A ring magnet tells switches outside an air cylinder where the piston is. It needs a carrier between rod and piston. Depths are from the carrier's front face.

- Magnet: bonded, brittle, 19 x 13 x 4.5 mm. It must carry none of the clamping or stopping force.
- Rod: 9.97 mm, ending in a shoulder at 4.4; a 6.02 mm stem goes on through.
- Piston: flat front face at 6.4, clamped against the carrier for good.
- Bore: 20.025 mm; the carrier must not touch it.
- At the end of the outward stroke the carrier hits a fixed collar, flat between 11.1 and 17.8 mm across, with about 3 kN. Air must then still reach the front face.
- The carrier must not shunt the magnet's field.
- 30,000 a year, in air at -10 to 60 °C.

The force has to go round the magnet, so the carrier gets a hub that is 4.7 mm long for a 4.5 mm magnet. The piston clamps on the hub and the magnet keeps 0.2 mm of play. The hub is 12.8 mm across, also 0.2 under the magnet's hole.

Aluminium 6061-T6 leaves the field alone, where steel would shunt it. Every surface is round about one axis, so the piece is turned from bar.

A flange 19.5 mm across holds the magnet from the front and clears the bore by 0.26 mm. The rod sits in a 10 mm socket against a 2 mm web, whose 6.1 mm hole passes the stem freely; the piston does the centring there.

In front, a boss 13 mm across and 0.5 mm high meets the collar. They touch on about 36 mm², so a 3 kN blow gives 83 MPa. Air enters through the gap around the boss.

The part in CadQuery (millimetres):

```python
"""Magnet holder."""

import cadquery as cq

rod_size = 10
lead_in = 0.3
stop_d, stop_h = 13, 0.5  # boss that lands on the collar
holder_d, holder_l, holder_web, holder_hole = 19.5, 6.4, 2, 6.1
magnet_id = 13
magnet_l = 4.5
magnet_play = 0.2  # the hub takes the staking and the blows, and spares the magnet
hub_d, hub_l = magnet_id - magnet_play, magnet_l + magnet_play
hub_at = holder_l - hub_l
socket_depth = holder_l - holder_web

holder = (
    cq.Workplane("XZ")
    .polyline(
        [
            (rod_size / 2, 0),
            (stop_d / 2, 0),
            (stop_d / 2 + stop_h, stop_h),
            (holder_d / 2, stop_h),
            (holder_d / 2, hub_at),
            (hub_d / 2, hub_at),
            (hub_d / 2, holder_l),
            (holder_hole / 2, holder_l),
            (holder_hole / 2, socket_depth),
            (rod_size / 2, socket_depth),
        ]
    )
    .close()
    .revolve(360, (0, 0, 0), (0, 1, 0))
)
holder = holder.edges(cq.selectors.RadiusNthSelector(-1)).chamfer(lead_in)
holder = holder.edges(cq.selectors.RadiusNthSelector(0)).chamfer(lead_in)
holder = holder.faces("<Z").edges(cq.selectors.RadiusNthSelector(0)).chamfer(lead_in)
holder = holder.faces(">Z").edges(cq.selectors.RadiusNthSelector(-1)).chamfer(lead_in)

result = holder
```
